Two of these hold the feet of a rover's antenna mast against its tail. Each takes a 20 × 20 mm aluminium upright and is fixed to the outside of a 3 mm vertical panel by two M5 bolts, 110 mm apart, that pass through panel, part and upright; spacers inside the upright keep it from being crushed. Measured from the lower bolt, the panel reaches from 48 mm below to 146 mm above, the upright's foot is 44 mm below, and electronics on the upright's rear face begin 202 mm above. In a hard jolt the mast bends each upright with about 26 N·m. The upright must lift out upwards for transport once the bolts are drawn. Two a year, for use outdoors.

A square upright that lifts straight out wants a square sleeve, and stock box tube is already one. I take 25.4 mm tube with a 2.4 mm wall in 6063. Its inside is 20.6 mm, so the upright slides with 0.3 mm on each side, and the bolts draw out the play fore and aft; sideways it stays.

The work is a saw cut, two 5.5 mm holes through both walls, and tumbling to break the edges.

Length is what I can choose. The socket runs from 50 mm below the lower bolt to 200 mm above it, 250 mm in all. The top stops 2 mm short of the electronics, which supports the upright as high as the neighbours allow: 54 mm above the panel.

A moment of 26 N·m over bolts 110 mm apart puts about 240 N on each, which is little for M5.

The part in build123d (millimetres):

```python
"""Mast socket. It stands along x, with +x up and the lower bolt at x = 270; the bolts run along z."""

from build123d import *

CLEAR = {2.5: 2.9, 3: 3.4, 4: 4.5, 5: 5.5, 6: 6.6, 8: 9}
TUBE, TUBE_WALL = 20, 2
SOCKET = 25.4
SOCKET_WALL = 2.4
SOCKET_Z = (220, 470)
MAST_BOLTS = (270, 380)
DOWN = (Align.CENTER, Align.CENTER, Align.MAX)


def on(origin, z_dir, x_dir=None):
    """A place at origin whose z points along z_dir."""
    return Location(Plane(origin, x_dir or ((1, 0, 0) if abs(z_dir[0]) < 0.9 else (0, 1, 0)), z_dir))


def bore(d, depth):
    Cylinder(d / 2, depth, align=DOWN, mode=Mode.SUBTRACT)


def box_tube(low, high, w=TUBE, h=TUBE, wall=TUBE_WALL):
    """Box tube along x."""
    with BuildSketch(Plane.YZ.offset(low)) as s:
        Rectangle(w, h)
        Rectangle(w - 2 * wall, h - 2 * wall, mode=Mode.SUBTRACT)
    extrude(s.sketch, amount=high - low)


def across(axis, d, places, size=TUBE):
    """Holes through both walls of a tube along x."""
    way = Vector(0, axis == "y", axis == "z")
    with Locations([on(Vector(x, 0, 0) + way * size / 2, tuple(way)) for x in places]):
        bore(d, size)


with BuildPart() as p:
    box_tube(*SOCKET_Z, SOCKET, SOCKET, SOCKET_WALL)
    across("z", CLEAR[5], MAST_BOLTS, SOCKET)

result = p.part
```
